A crawling toy robot needs a face that carries two self-adhesive wiggle eyes, 18 mm across, and gives it the look of a bug. It plugs into two upright plates, each 2.5 mm thick and 19 mm apart inside, through slots 2.4 mm wide. Taking the slots' floors as datum, they grip over the first 4 mm upward; 12 mm is free below the floors between the plates, and a gear case lies 2.4 mm behind the face's middle plane. Rubber bands run 0.5 mm outside the plates, so nothing may stand out there near the slots. The whole face has to stay within 70 mm of width and 65 mm above the datum. Children will knock the eyes, though no working load acts on them. Yearly need: 20,000.

The slots ask for a sheet of 2.5 mm, and a flat bug's outline suits laser-cut plywood. A 19 mm wide tongue, 4.5 mm high, drops between the plates and centres the face. Above it, shoulders 24 mm wide fill the slots and end flush with the plates' outer faces, clear of the bands.

A 10 mm neck then rises to two round pads of 19 mm, which leave a 0.5 mm rim round each eye. The pads are 37 mm apart, so the face is 56 mm wide, and its top is 53 mm above the slots' floors. Arcs lead into the neck at both ends, and the notch between the pads has a 2 mm radius.

The slim neck makes the Y shape, and is also the weak spot: 8 N at the eyes, 33.5 mm above the lower end of its narrow part, gives 26 MPa. The grain of the outer plies should run along it.

CAD program (CadQuery, mm):

```python
"""Face. y = 0 is the tongue's lower edge, 4.5 below the slots' floors, and +Y is up."""

import cadquery as cq

PLY = 2.5
TONGUE_H, SHOULDER_H = 4.5, 9.5
NECK_W, NECK_R, CHEEK_R = 10, 5, 9.5
CHEEK_H = 39.5
BROW_H, BROW_R = 42.5, 2
EYE_X, EYE_H, PAD_D = 18.5, 48, 19
CASE_W = 19
FRONT_X = (CASE_W + PLY) / 2

neck, shoulder = NECK_W / 2, FRONT_X + PLY / 2
half = (
    cq.Workplane("XY")
    .moveTo(0, 0)
    .lineTo(CASE_W / 2, 0)
    .lineTo(CASE_W / 2, TONGUE_H)
    .lineTo(shoulder, TONGUE_H)
    .lineTo(shoulder, SHOULDER_H)
    .lineTo(neck + NECK_R, SHOULDER_H)
    .tangentArcPoint((neck, SHOULDER_H + NECK_R), relative=False)
    .lineTo(neck, CHEEK_H - CHEEK_R)
    .tangentArcPoint((neck + CHEEK_R, CHEEK_H), relative=False)
    .lineTo(EYE_X, EYE_H)
    .lineTo(EYE_X - PAD_D / 2, EYE_H)
    .lineTo(0, BROW_H)
    .close()
    .extrude(PLY / 2, both=True)
)
pad = cq.Workplane("XY").moveTo(EYE_X, EYE_H).circle(PAD_D / 2).extrude(PLY / 2, both=True)

face = (
    half.union(pad)
    .mirror("YZ", union=True)
    .edges(cq.selectors.NearestToPointSelector((0, BROW_H, 0)))
    .fillet(BROW_R)
)

result = face
```
